On a soft robotic glove, each finger's air bellows starts at a holder on the back of the hand. Please design that holder, 150,000 a year.

Datum: its centre on the cloth's outer face, y toward the finger, z up. The bellows' neck is soft, 11.2 mm across, and lies along y at z = 14. It is free from y = −3.5 to +3.5, between the flange of a bush and the first fold. It must go in from the side, before the bush is pressed into it and stiffens it.

The cloth is 1 mm thick. Under it lies a stiff plate, from z = −0.7 to −2.4, with a 3.1 mm hole at the datum that is countersunk from below to 5.4 mm. Nothing may stand out below the plate.

At 1 bar the bellows pushes the holder backward with 14 N at z = 14. The next finger's holder leaves 12 mm of width at the foot and 16 mm at the neck.

A soft neck that enters from the side suits an open ring. This one is moulded in PP, which gives a little at the mouth and can be heat-staked. The ring is 14.4 mm across with a wall of 1.6 mm. That is enough, because the bush later supports the neck from inside. The 7 mm mouth flares outward, so the 11.2 mm neck squeezes in and doesn't fall out.

The foot is 11 mm wide, inside the 12 mm allowed, and has room for one 3 mm peg. The peg passes through cloth and plate, and is staked into a 5.4 mm head that lies flush in the countersink. The 14 N tip the collar over the rear edge of its foot, 3.5 mm from the peg: 14 × 14/3.5 = 56 N, or 8 MPa in the peg.

A window in the foot keeps the walls near 2.7 mm, which avoids sink marks.

The model, in build123d:

```python
"""Root collar. A slim ring on a narrow foot; the bush inside it stiffens it."""

import math
from build123d import *

BASE = (Align.CENTER, Align.CENTER, Align.MIN)
DRAFT = 1
PIN_DRAFT = math.tan(math.radians(0.6))
CLOTH = 1
AXIS_HIGH = 14
CLIP_LONG = 7
CLIP_WALL = 2.7
CLIP_MOUTH = 7
ROOT_COLLAR = (7.2, 5.5)
PEG = 3
PEG_HEAD = (5.4, 0.7)
ONE_PEG = [(0, 0)]
PLATE_THICK = 1.7
PLATE_SUNK = 0.3
NECK = 5.6
PLATE_TOP = PLATE_SUNK - CLOTH
PEG_END = PLATE_TOP - PLATE_THICK


def clip_outline(ring, foot):
    """A ring on a foot, with a window that keeps the walls even."""
    with BuildSketch() as outline:
        with BuildLine():
            ThreePointArc((ring, AXIS_HIGH), (0, AXIS_HIGH + ring), (-ring, AXIS_HIGH))
            Polyline((-ring, AXIS_HIGH), (-foot, 0), (foot, 0), (ring, AXIS_HIGH))
        make_face()
        with Locations((0, CLIP_WALL + 1.4)):
            RectangleRounded(2 * (foot - CLIP_WALL) + 1, 2.8, 1, mode=Mode.SUBTRACT)
    return outline.sketch


def clip_seat(ring):
    """The seat of the bellows' neck, with its mouth to the right."""
    with BuildSketch() as seat:
        with Locations((0, AXIS_HIGH)):
            Circle(NECK)
            lip = [(0, CLIP_MOUTH / 2), (ring - 2, CLIP_MOUTH / 2), (ring + 0.5, CLIP_MOUTH / 2 + 0.9)]
            Polygon(*[(x, -y) for x, y in lip], *reversed(lip), align=None)
    return seat.sketch


PEG_STOCK = PEG_HEAD[1] * ((PEG_HEAD[0] ** 2 + PEG_HEAD[0] * PEG + PEG**2) / (3 * PEG**2) - 1)


def pegs(points, staked=True):
    """They pass through the cloth and the plate under it. Moulded longer, they are heat-staked into flush heads"""
    end = PEG_END if staked else PEG_END - PEG_STOCK
    with BuildPart() as part:
        with Locations(*[(x, y, end) for x, y in points]):
            Cone(PEG / 2, PEG / 2 + (0.5 - end) * PIN_DRAFT, 0.5 - end, align=BASE)
            if staked:
                Cone(PEG_HEAD[0] / 2, PEG / 2, PEG_HEAD[1], align=BASE)
        if not staked:
            chamfer(part.edges().filter_by(GeomType.CIRCLE).group_by(Axis.Z)[0], 0.3)
    return part.part


staked = True
staked = staked
size = ROOT_COLLAR
points = ONE_PEG

with BuildPart() as clip:
    with BuildSketch(Plane.XZ):
        add(clip_outline(*size))
        add(clip_seat(size[0]), mode=Mode.SUBTRACT)
    extrude(amount=CLIP_LONG / 2, taper=DRAFT / 2 + 0.1)
    mirror(about=Plane.XZ)
    add(pegs(points, staked))

result = clip.part
```
